- Last pinion of a servo's gear train, and its most heavily loaded one: the gear that it drives gives 1.47 N m at stall. 354 rpm, both ways.
- Datum: the smooth 3 mm end of the gear below, on which it rests.
- Runs on a fixed, hardened 2 mm pin; a bush closes the space 7.15 mm up.
- Drives 33 teeth, module 0.5, 20°, shift −0.4, centres 11.0 mm, from 0.05 to 4.25 mm up.
- Carries a wheel from 4.5 to 6.9 mm up, which must turn with it. The wheel's hole is shaped for 11 teeth, with round floors 5.77 mm across.
- A rotating cup passes 3.9 mm from the axis.
- Greased. 2 mm bores can't be ground here.
- Make 10,000 a year.

The final mesh carries 178 N: 1.47 N m at the output over its 8.25 mm pitch radius. That puts about 310 MPa at the root of this pinion and 1,500 MPa on its flanks, so it is case-hardened 16MnCr5.

Eleven teeth of module 0.5 suit the centres. With a +0.4 shift the tips reach 3.45 mm and clear the passing cup by 0.45 mm. The 4.65 mm root circle leaves 1.3 mm of metal round the bore. That bore is plugged in hardening, so that it stays soft enough to ream. Pressing the wheel on closes it a little, so it is reamed to 2.02 mm, a running fit on the pin, only after that.

The teeth run on into the upper end, where they are turned down to 5.8 mm over 2.55 mm. They fit the wheel's hole 0.03 mm tight and key it, and the full teeth below form the shoulder that it seats on. At 7.0 mm long, the pinion nearly fills the space under the bush and keeps a little end play.

The part in FreeCAD (millimetres):

```python
"""Pinion C, drawn upside down: z = 0 is its upper end, which goes into the wheel."""

import math
import FreeCAD as App
import Part
from FreeCAD import Vector

LEAD_IN = 0.3
PINION_C = (0.5, 11, 0.4, 0.01)
PRESSURE_ANGLE = 20
PIN_BORE = 2.02
PINION_C_L = 7.0
STUB_C_D = 5.8
STUB_C_L = 2.55
EDGE_BREAK = 0.1


def tip_d(gear):
    module, teeth, shift, _ = gear
    return module * (teeth + 2 + 2 * shift)


def root_d(gear):
    module, teeth, shift, _ = gear
    return module * (teeth - 2.5 + 2 * shift)


def flank(gear, top_d):
    """One involute flank from the root up to top_d, as (radius, half the tooth's angle)."""
    module, teeth, shift, thinned = gear
    alpha = math.radians(PRESSURE_ANGLE)
    base_r, root_r = module * teeth / 2 * math.cos(alpha), root_d(gear) / 2
    at_pitch = (math.pi / 2 + 2 * shift * math.tan(alpha) - thinned / module) / teeth
    points = []
    for share in (0, 0.25, 0.6, 1):
        r = root_r + share * (top_d / 2 - root_r)
        roll = math.acos(min(base_r / r, 1))
        points.append((r, at_pitch + math.tan(alpha) - alpha - math.tan(roll) + roll))
    return points


def polar(r, a):
    return Vector(r * math.cos(a), r * math.sin(a), 0)


def spline(points):
    curve = Part.BSplineCurve()
    curve.interpolate(points)
    return curve.toShape()


def toothed(gear):
    """The outline of a spur gear, with a tooth on +x."""
    side, step = flank(gear, tip_d(gear)), 2 * math.pi / gear[1]
    edges = []
    for a in (k * step for k in range(gear[1])):
        rising = [polar(r, a - half) for r, half in side]
        falling = [polar(r, a + half) for r, half in reversed(side)]
        edges += [
            spline(rising),
            Part.Arc(rising[-1], polar(side[-1][0], a), falling[0]).toShape(),
            spline(falling),
            Part.Arc(falling[-1], polar(side[0][0], a + step / 2), polar(side[0][0], a + step - side[0][1])).toShape(),
        ]
    return Part.Face(Part.Wire(edges))


def mouth(d, z, way):
    """What the lead-in takes off a bore of diameter d that runs from z up (way 1) or down (-1)."""
    return Part.makeCone(d / 2 + LEAD_IN, d / 2 - LEAD_IN, 2 * LEAD_IN, Vector(0, 0, z), Vector(0, 0, way))


def pinion(gear, length, bore, stub_d, stub_l):
    """A bored pinion; from z = 0 its teeth are turned down to the stubs that key it in its wheel."""
    part = toothed(gear).extrude(Vector(0, 0, length))
    stub = Part.makeCone(stub_d / 2 - EDGE_BREAK, stub_d / 2, EDGE_BREAK).fuse(
        Part.makeCylinder(stub_d / 2, stub_l - EDGE_BREAK, Vector(0, 0, EDGE_BREAK))
    )
    part = part.cut(Part.makeCylinder(tip_d(gear), stub_l).cut(stub))
    part = part.cut(Part.makeCylinder(bore / 2, length))
    part = part.cut(mouth(bore, 0, 1))
    part = part.cut(mouth(bore, length, -1))
    return part.removeSplitter()


result = pinion(PINION_C, PINION_C_L, PIN_BORE, STUB_C_D, STUB_C_L)
Part.show(result)
```
